An underwater vehicle drops a 46 kg ballast weight by tipping a lever. One base must carry the whole mechanism. Its datum is the weight's axis; y runs to port, x forward.

- It lies on two frame flanges that begin 135 mm to each side; upright walls stand at 240 mm. M8 screws come up through the flanges at x ±50, y ±190.
- The weight's lug, 40 x 8 mm, passes through at the datum, its long side along x.
- On top stand a lever bracket (M6 at x ±11, y 25), a holding magnet (M6 at y 144), an M16 spring plunger (y 195) and an oil compensator (M6 at x ±30, y -165).
- The lever pivots at y 24; the magnet holds it at y 144.
- M10 bolt tips may reach it from below at x 15, y ±150.
- Lifts reach 2 g, in air. Sea water. Four a year.

Everything stands on one flat face, so a plate is enough: 10 mm 5052-H32, laser-cut, with the holes then drilled in a jig, and painted.

At 470 x 140 mm it rests 100 mm deep on each flange and clears the walls by 5 mm. At 2 g the weight pulls 900 N, and the lever's balance raises the load at the pivot to 1.2 x 900 = 1080 N. Taken in the middle of the 270 mm span, that bends the plate with 73 N m. Beside the lug's slot 94 mm of width remain, so the stress is 47 MPa, about a quarter of yield.

The slot is 46 x 12 mm, which leaves the lug 2 mm or more all round. The M6 screws are countersunk from below, because those of the magnet and the compensator lie over the flanges, where a head would lift the plate. The M8 and M16 holes are threaded in the plate itself. Two 12 mm holes clear the bolt tips.

The model, in CadQuery:

```python
"""Release plate."""

import cadquery as cq

BOLT_Y = 150
TOP_BOLTS = [1062, 1457, 1736, 2127, 2229, 2615, 2816, 3177, 3427, 3801, 3893, 4260, 4586, 4990]
RELEASES, RELEASE_SIZE, RELEASE_SCREW = [3050, 4975], (140, 470, 10), (50, 190)
WEIGHT_LUG = (40, 8, 98)
MAGNET_Y = 144
CLEVIS_Y = 25
CLEVIS_SCREW = 11
TIP_HOLE = 12  # room in the release plate for the tips of the bottom shell's bolts
KICKER_Y, KICKER_D = 195, 16  # its 45 N part the armature with 64 N, three times what the dead magnet still holds
COMPENSATOR_Y = -165
COMPENSATOR_SCREW = 30
CLEARANCE = {3: 3.4, 4: 4.5, 5: 5.5, 6: 6.6, 8: 9, 10: 11, 12: 13.5}


def corners(x, y):
    return [(a * x, b * y) for a in (1, -1) for b in (1, -1)]


RELEASE_SUNK = {6: [(CLEVIS_SCREW, CLEVIS_Y), (-CLEVIS_SCREW, CLEVIS_Y), (0, MAGNET_Y), (COMPENSATOR_SCREW, COMPENSATOR_Y), (-COMPENSATOR_SCREW, COMPENSATOR_Y)]}
TIP_HOLES = [(TOP_BOLTS[-1] - RELEASES[-1], y) for y in (BOLT_Y, -BOLT_Y)]

lug_slot = (
    cq.Workplane("XY")
    .rect(WEIGHT_LUG[0] + 6, WEIGHT_LUG[1] + 4)
    .extrude(-RELEASE_SIZE[2])
    .edges("|Z")
    .fillet(2)
)

underside = cq.Workplane(cq.Plane(origin=(0, 0, -RELEASE_SIZE[2]), xDir=(-1, 0, 0), normal=(0, 0, -1)))

plate = (
    cq.Workplane("XY")
    .rect(*RELEASE_SIZE[:2])
    .extrude(-RELEASE_SIZE[2])
    .edges("|Z")
    .fillet(10)
    .cut(lug_slot)
    .pushPoints(corners(*RELEASE_SCREW))
    .hole(8)
    .pushPoints([(0, KICKER_Y)])
    .hole(KICKER_D)
    .pushPoints(TIP_HOLES)
    .hole(TIP_HOLE)
    .copyWorkplane(underside)
    .pushPoints([(-x, y) for x, y in RELEASE_SUNK[6]])  # x runs the other way seen from below
    .cskHole(CLEARANCE[6], 2 * 1.12 * 6, 90)
)

result = plate
```
